Fixed tooling in the middle of a turning dial needs a standing seat: eight M5 screws on a 52 mm circle, the first at 0°. The seat closes the top of a fixed tube, 45 mm outside and 28 mm inside, whose end lies 141 mm above the base and has eight M4 threads on 37 mm, the first at 22.5°. Round the seat turns the dial's flange. Its top is at 154, and it holds a 62 x 85 x 8 lip seal from 146 to 154; below the seal it is bored 66 mm, with screw heads up to 133. Oil mist lies below. The part is lowered through the seal from above, and later comes off the same way. It carries only air lines and light tooling. The dial turns at 7.5 rpm on average. 600 a year, please.

The seal fixes the outside at 62 mm, and the tooling screws on 52 mm just fit inside it with 2.5 mm of wall. The part is turned from C45 bar and its seal track ground; at this speed it is left unhardened.

The top stands at 155, 1 mm above the dial's flange, so a tooling plate does not rub. The bottom ends at 134, 1 mm above the turning screw heads. A cone there, 58 mm at its small end and 3.5 mm long, opens the seal's lip as the part is lowered.

A 45.03 mm socket fits over the tube for 7 mm and holds an O-ring in an internal groove. The M4 heads are sunk 6 mm, which keeps the seat flat. The two screw circles are staggered by 22.5°, and the M5 threads are blind. The bore matches the tube's 28 mm.

CAD program (CadQuery, mm):

```python
"""Centre flange."""

import cadquery as cq

TAP_DRILL = {4: 3.3, 5: 4.2, 6: 5, 8: 6.8}
CLEARANCE = {4: 4.5, 5: 5.5, 6: 6.6, 8: 9}
COUNTERBORE = {4: 7.4, 5: 9.5, 6: 11, 8: 14}
RUN_OUT = 2  # drilled depth beyond a thread
GROOVE_W = 3
GROOVE_DEPTH = 1.5
SLIP = 0.03
LIP_LEAD = (4, 3.5)  # cone that opens a lip: less in diameter, and length
CHAMFER = 0.3
CENTRE_D, CENTRE_TOP, CENTRE_BORE = 62, 155, 28
TOOL_PCD, TOOL_THREAD, CLAMP_PCD, CENTRE_HOLES, CLAMP_HEAD_Z = 52, 10, 37, 8, 149
TUBE_D = 45
TUBE_TOP = 141
CENTRE_Z = 134
CENTRE_GROOVE_Z = 137

outside_r = CENTRE_D / 2
bore_r = CENTRE_BORE / 2
tube_r = (TUBE_D + SLIP) / 2
groove_r = TUBE_D / 2 + GROOVE_DEPTH

# The closed half section (radius, z), with its chamfers cut
CENTRE_OUTSIDE = [
    (outside_r - LIP_LEAD[0] / 2, CENTRE_Z),
    (outside_r, CENTRE_Z + LIP_LEAD[1]),
    (outside_r, CENTRE_TOP - CHAMFER),
    (outside_r - CHAMFER, CENTRE_TOP),
]
CENTRE_INSIDE = [
    (bore_r, CENTRE_TOP),
    (bore_r, TUBE_TOP),
    (tube_r, TUBE_TOP),
    (tube_r, CENTRE_GROOVE_Z + GROOVE_W / 2),
    (groove_r, CENTRE_GROOVE_Z + GROOVE_W / 2),
    (groove_r, CENTRE_GROOVE_Z - GROOVE_W / 2),
    (tube_r, CENTRE_GROOVE_Z - GROOVE_W / 2),
    (tube_r, CENTRE_Z + CHAMFER),
    (tube_r + CHAMFER, CENTRE_Z),
]

flange = (
    cq.Workplane("XZ")
    .polyline(CENTRE_OUTSIDE + CENTRE_INSIDE)
    .close()
    .revolve(360, (0, 0, 0), (0, 1, 0))
)

# Clamp screws
flange = (
    flange.faces(">Z")
    .workplane(origin=(0, 0, 0))
    .polarArray(CLAMP_PCD / 2, 180 / CENTRE_HOLES, 360, CENTRE_HOLES)
    .cboreHole(CLEARANCE[4], COUNTERBORE[4], CENTRE_TOP - CLAMP_HEAD_Z)
)

# Tool screws: thread, then the tap drill's run-out below it
flange = (
    flange.faces(">Z")
    .workplane(origin=(0, 0, 0))
    .polarArray(TOOL_PCD / 2, 0, 360, CENTRE_HOLES)
    .cboreHole(TAP_DRILL[5], 5, TOOL_THREAD, TOOL_THREAD + RUN_OUT)
)

result = flange
```
